Dust must not get in between the touch display of our hand-held tester and the window above it. Please design the seal that goes there. Take the centre of the display as datum, with x toward the rear of the instrument.

The display's glass measures 83 x 54.6 mm. It lies in a pocket of 83.3 x 54.9 mm under the housing's rim. The opening in that rim is 73.7 x 49.7 mm at its underside, centred at x = -1.7 mm. Between glass and rim there is a gap of 0.32 mm. A soft cushion presses the display up from behind, so the seal must give way easily and must not push on the part of the glass that is touched.

The seal has to stay in the housing while the display is laid in from below. It must not show in the window. We need 1,500 a year.

The seal has to fill a 0.32 mm gap with little force, which suits soft foam. I use 0.5 mm self-adhesive sheet; closing it to 0.32 mm squeezes it by 36%, enough to take up small errors in rim and glass. The adhesive holds it on the rim until the display is in.

It is one closed frame, so there is no joint for dust to pass. A steel-rule die cuts it, outline and opening together.

The outline is that of the glass, 83 x 54.6 mm, which leaves 0.15 mm to the pocket on each side. The opening is 74.5 x 50.4 mm and sits 1.7 mm forward, like the window. Its edge thus lies 0.3 to 0.4 mm behind the rim's edge, out of sight and off the touched area. That leaves a band 2.1 mm wide along the sides, 2.55 mm in front and 5.95 mm at the rear.

CAD program (OpenSCAD, mm):

```openscad
// Display gasket.

$fn = 96;

WINDOW_X = 67;
WINDOW_L = 74.5;
DISPLAY_X = 68.7;
DISPLAY_L = 83;
DISPLAY_W = 54.6;
GASKET_T = 0.5;
GASKET_RIM = 2.1;
GASKET_R = 0.5;

module rounded_rectangle(l, w, r) {
    offset(r = r)
        square([l - 2 * r, w - 2 * r], center = true);
}

module gasket() {
    linear_extrude(height = GASKET_T)
        difference() {
            rounded_rectangle(DISPLAY_L, DISPLAY_W, GASKET_R);
            translate([WINDOW_X - DISPLAY_X, 0])
                rounded_rectangle(WINDOW_L, DISPLAY_W - 2 * GASKET_RIM, GASKET_R);
        }
}

gasket();
```
